To raise a pair of robot wheels, a gear motor swings a rod's pivot through about 150 degrees on a radius of 7 mm; this part joins the two. From the gearhead's face, the motor's 14 mm shaft is 20 mm long, with a 5 x 5 x 12 key from 4.5 to 16.5 mm. Three 6805 bearings (bore 25, width 7) start at 4, 26 and 33 mm, with a loose sleeve between the first two, and the housing's mouth beyond them is 34 mm wide. The rod turns on a 10 mm shoulder screw with 13 mm of M8 thread, which seats at 42 mm and pulls with up to 1.75 kN; 4,000 are needed a year.

The rod's pull gives 1,750 N x 7 mm = 12 Nm, which the key passes at 1,750 / (12 x 2) = 73 MPa on its flank. Steel C45 bears that without hardening. The part is turned and bored from bar, and its bearing seat is ground.

One 25 mm seat takes all three bearings. A 28 mm collar, 2 mm long, stops them at the pivot end and passes the housing's mouth with room to spare.

The M8 thread lies 7 mm off centre, which leaves only 12.5 − 11 = 1.5 mm of wall in the seat. There the collar and the pressed-on inner rings back it. Its drilled hole ends 3 mm short of the motor shaft's bore.

That bore is blind, so the keyway is slotted into a groove 19.6 mm across, where the tool runs out. The finish is black.

The model, in CadQuery:

```python
"""Crank."""

import cadquery as cq

TIGHT = 0.012
THROW = 7
LINK_SEAT = 14
CRANK_BEARING = (25, 28.8, 37, 7)  # 6805
LIFT_PLATE_T = 8
HOUSING_T = 20
CRANK_BEARING_Z = (4, 26, 33)  # from the gearhead's face: the pair at the pin bears 1.5 kN a ring at most
CRANK_COLLAR_D, CRANK_COLLAR_Z = 28, CRANK_BEARING_Z[2] + CRANK_BEARING[3]
GEARHEAD_SHAFT = 14
CRANK_KEYWAY = (5.03, 2.3)
CRANK_RELIEF = (19.6, 17, 20)
GEARHEAD_W = -LIFT_PLATE_T - HOUSING_T
CRANK_Z, CRANK_BORE_DEPTH, CRANK_THREAD = (4, LINK_SEAT - GEARHEAD_W), 17, 15  # from the gearhead's face


def turned(points):
    """Revolves a half section of (radius, z) points about z."""
    return cq.Workplane("XZ").polyline(points).close().revolve(360, (0, 0, 0), (0, 1, 0))


def crank_contours():
    """From the back: the bearing seat and the collar, and the bore."""
    r, collar, shaft, (back, front) = (CRANK_BEARING[0] + TIGHT) / 2, CRANK_COLLAR_D / 2, GEARHEAD_SHAFT / 2, CRANK_Z
    outside = [(r - 0.5, back), (r, back + 0.8), (r, CRANK_COLLAR_Z), (collar, CRANK_COLLAR_Z), (collar, front - 0.4), (collar - 0.4, front)]
    return outside, [(shaft + 0.5, back), (shaft, back + 0.5), (shaft, back + CRANK_BORE_DEPTH)]


def make_crank():
    """z = 0 is the gearhead's face; the crank pin screws in on +x, where collar and inner rings back the thread's thin wall."""
    outside, inside = crank_contours()
    relief_d, relief_z0, relief_z1 = CRANK_RELIEF
    relief = cq.Workplane("XY", origin=(0, 0, relief_z0)).circle(relief_d / 2).extrude(relief_z1 - relief_z0)
    return (
        turned([*outside, (0, CRANK_Z[1]), (0, inside[-1][1]), *reversed(inside)])
        .cut(relief)
        .cut(hub_keyway(GEARHEAD_SHAFT, CRANK_Z[0], relief_z1, *CRANK_KEYWAY))
        .copyWorkplane(cq.Workplane("XY", origin=(0, 0, CRANK_Z[1])))
        .pushPoints([(THROW, 0)])
        .hole(6.8, CRANK_THREAD + 3)
        .pushPoints([(THROW, 0)])
        .hole(8, CRANK_THREAD)
    )


def hub_keyway(d, z0, z1, width, rise):
    """DIN 6885 keyway toward +y in a bore of d."""
    return cq.Workplane("XY", origin=(0, 0, z0)).rect(width, d / 2 + rise).extrude(z1 - z0).translate((0, (d / 2 + rise) / 2, 0))


result = make_crank()
```
